The top of a fogging robot ends in an open PETG funnel. Design the cap that closes it and lets the fog out.

- Datum: the funnel's upper edge and its axis.
- The funnel's edge is 197.6 mm across outside and nearly upright for the top 5.6 mm: it narrows downward by 0.1 a side there, and then runs into a 3 mm round. The cap is joined to it there and must shed what runs down outside.
- Fog leaves upward. The fan moves at most 38 m³ an hour, and the stream should leave at 3.5 to 5 m/s to carry into the room.
- Drops that gather under the cap must fall back into the funnel.
- Height above the datum: at most 130 mm.
- Staff lift the lid assembly by it, and wipe it with disinfectant. It should be turquoise all through, so that scratches don't show.
- Yearly need: 300.

Exit speed sets the open area: 38 m³/h at about 4 m/s takes some 2,600 mm². Six curved slots, 12 mm wide and 34° long between the centres of their round ends, on a 42 mm radius, give 2,470 mm² and 4.3 m/s. About 7 mm of sheet stays between their ends. They lie on the flat crown, so the fog goes straight up, and drops on the underside fall into the funnel.

The cap is thermoformed in a hollow tool from turquoise PETG, which bonds to the funnel; the slots are routed afterwards. The wall is 2.3 mm when formed. The crown is flat to a radius of 53 mm, then bends over a 70 mm round into a bevel and a 10 mm corner, a soft shape for the sheet and for a hand.

The rim is 203.6 mm across outside and 199 inside, and laps 6 mm down over the funnel. What runs down the cap therefore drips off outside the joint. The cap is 29 mm high in all.

The joint needs 0.2 a side for glue, but the cap narrows upward while the funnel widens. A cap 1 mm narrower across would leave 0.05 at the funnel's edge and 0.35 at the cap's rim. The hollow tool shapes only the outside, so a wall just 0.05 too thick would then jam. A formed wall easily scatters by a tenth, 0.23 mm, and in a hollow tool it stays thickest at the rim. The gap is therefore 0.55 at the funnel's edge and 0.85 at the cap's rim, which leaves 0.2 for glue even where the wall is 0.35 too thick. The glue must fill such a gap, and a jig must hold the cap central and at its height while it sets.

The part in OpenSCAD (millimetres):

```openscad
// Cap. z counts from the floor under the robot: the funnel's upper edge, the datum, lies at 866, and the cap's rim at 860.

$fn = 180;
eps = 0.01;

CAP_Z = 860;
OUTLET_T = 2.3;
CAP = [[0, 889], [72, 889, 70], [101.5, 872, 10], [101.8, CAP_Z]];  // leaves 0.55 to 0.85 a side round the funnel, for glue and the wall's scatter
NOZZLES = 6;
NOZZLE_R = 42;
NOZZLE_W = 12;
NOZZLE_ARC = 34;

function xy(c) = [c[0], c[1]];
function dir(angle) = [cos(angle), sin(angle)];

function arc(centre, r, from, to) =
    let (n = ceil(abs(to - from) * $fn / 360))
    [for (i = [0:n]) centre + r * dir(from + (to - from) * i / n)];

// The corner b = [u, v, radius] between a and c, rounded; the profile runs clockwise.
function rounded(a, b, c) =
    let (
        d = xy(b) - xy(a),
        e = xy(c) - xy(b),
        from = atan2(d[1], d[0]) + 90,
        to = atan2(e[1], e[0]) + 90,
        centre = xy(b) - b[2] / cos((from - to) / 2) * dir((from + to) / 2)
    )
    arc(centre, b[2], from, to);

// The filled profile, carried on past the axis and the rim.
module outline(corners) {
    left = -corners[1][0];
    end = 2 * xy(corners[3]) - xy(corners[2]);
    polygon(concat(
        [[left, corners[0][1]]],
        rounded(corners[0], corners[1], corners[2]),
        rounded(corners[1], corners[2], corners[3]),
        [end, [left, end[1]]]
    ));
}

module dish(profile, wall) {
    rotate_extrude()
        intersection() {
            difference() {
                outline(profile);
                offset(delta = -wall) outline(profile);
            }
            translate([0, profile[3][1]])
                square([2 * profile[3][0], 2 * (profile[0][1] - profile[3][1])]);
        }
}

// A slot with round ends along an arc about the origin.
module slot_arc(r, angle, width) {
    polygon(concat(
        arc([0, 0], r + width / 2, 0, angle),
        arc(r * dir(angle), width / 2, angle, angle + 180),
        arc([0, 0], r - width / 2, angle, 0),
        arc([r, 0], width / 2, 180, 360)
    ));
}

difference() {
    dish(CAP, OUTLET_T);
    translate([0, 0, CAP[0][1] - 2 * OUTLET_T])
        linear_extrude(2 * OUTLET_T + eps)
            for (k = [0:NOZZLES - 1])
                rotate(360 * k / NOZZLES)
                    slot_arc(NOZZLE_R, NOZZLE_ARC, NOZZLE_W);
}
```
